Air blows M3 x 10 screws (head 5.6 mm) through a hose to the nose of a handheld driver. This part leads them from the hose into the nose, at an estimated 6 m/s.

Datum: the mouth of the nose's socket; distances run outward along the tube.
- Socket: 8 mm across, 5 mm deep. Its floor is the drill's cone, which narrows to a 6 mm bore.
- A holder with a 9.6 mm bore surrounds the part from 3.5 to 14.5 mm. Its M3 set screw presses at 9 mm.
- Hose: 8 mm outside, 6.5 mm inside. Its end comes 4 mm into the part.
- The hose's coupling has a cup of 9.6 mm bore that goes 10 mm over the part's end. Its M3 set screw presses 6.5 mm from that end.
- Leave fingers at least 3 mm between holder and coupling.
- No step may catch a screw on its way in.
- 1,200 a year; shop air, daily coupling.

A screw at 6 m/s finds every edge, so the bore comes first. The hose is 6.5 mm inside and the nose 6 mm. A cone from 6.8 to 6 mm, 2 mm long, starts right where the hose ends, so no edge faces the screw and the way narrows gently. The head then has 0.4 mm of play.

The hose sits in a socket 8.1 mm wide and 4 mm deep, which centres it on that cone. Outside, the tube is 9.5 mm, to slide into holder and coupling. It is 29.5 mm long beyond the shoulder: the holder ends at 14.5 mm and the cup covers the last 10 mm, which leaves 5 mm between them.

The coupling's screw presses behind the socket, where the wall is about 1.7 mm; over the socket it would be 0.7 mm and could dent.

A 7.9 mm shank, 4.9 mm long, enters the nose, so the shoulder seats before the tip does. Its 0.1 mm of play can put the two 6 mm bores 0.05 mm out of line; the cone in the socket's floor bevels the edge that a screw would meet there. I turn it from 303 bar, which machines well and doesn't rust, and passivate it.

The model, in build123d:

```python
"""Inlet tube."""

from build123d import *

HOSE_BORE = 6.5
HOSE_SOCKET, HOSE_SEAT, SPIGOT_D = 8.1, 4, 9.5  # the socket that centres the hose's end: bore and depth; then the tube's outside
BRANCH_L = 23.5
INLET_END = 53
INLET_BORE = 6
INLET_SEAT = (8, 5)
CUT = Mode.SUBTRACT


def turned(axis, outline, mode=Mode.ADD):
    """A solid of revolution about x or z; outline: (along, diameter) from one end to the other."""
    corners = [(outline[0][0], 0), *[(s, d / 2) for s, d in outline], (outline[-1][0], 0)]
    with BuildSketch(Plane.XY if axis == "x" else Plane.XZ) as section:
        Polygon(*[c if axis == "x" else c[::-1] for c in corners], align=None)
    revolve(section.sketch, Axis.X if axis == "x" else Axis.Z, mode=mode)


def hose_socket(mouth, way):
    """Rows (along, bore) from the mouth to the floor; way: 1 or -1."""
    return [(mouth + way * deep, d) for deep, d in ((0, HOSE_SOCKET + 0.3), (0.5, HOSE_SOCKET), (HOSE_SEAT, HOSE_SOCKET))]


with BuildPart() as tube:
    end, tip, shank = INLET_END - BRANCH_L, 0.1 - INLET_SEAT[1], INLET_SEAT[0] - 0.1
    turned("z", [(tip, shank), (0, shank), (0, SPIGOT_D), (end - 0.2, SPIGOT_D), (end, SPIGOT_D - 0.4)])
    turned("z", [*hose_socket(end, -1), (end - HOSE_SEAT, HOSE_BORE + 0.3), (end - HOSE_SEAT - 2, INLET_BORE), (tip, INLET_BORE)], CUT)

result = tube.part
```
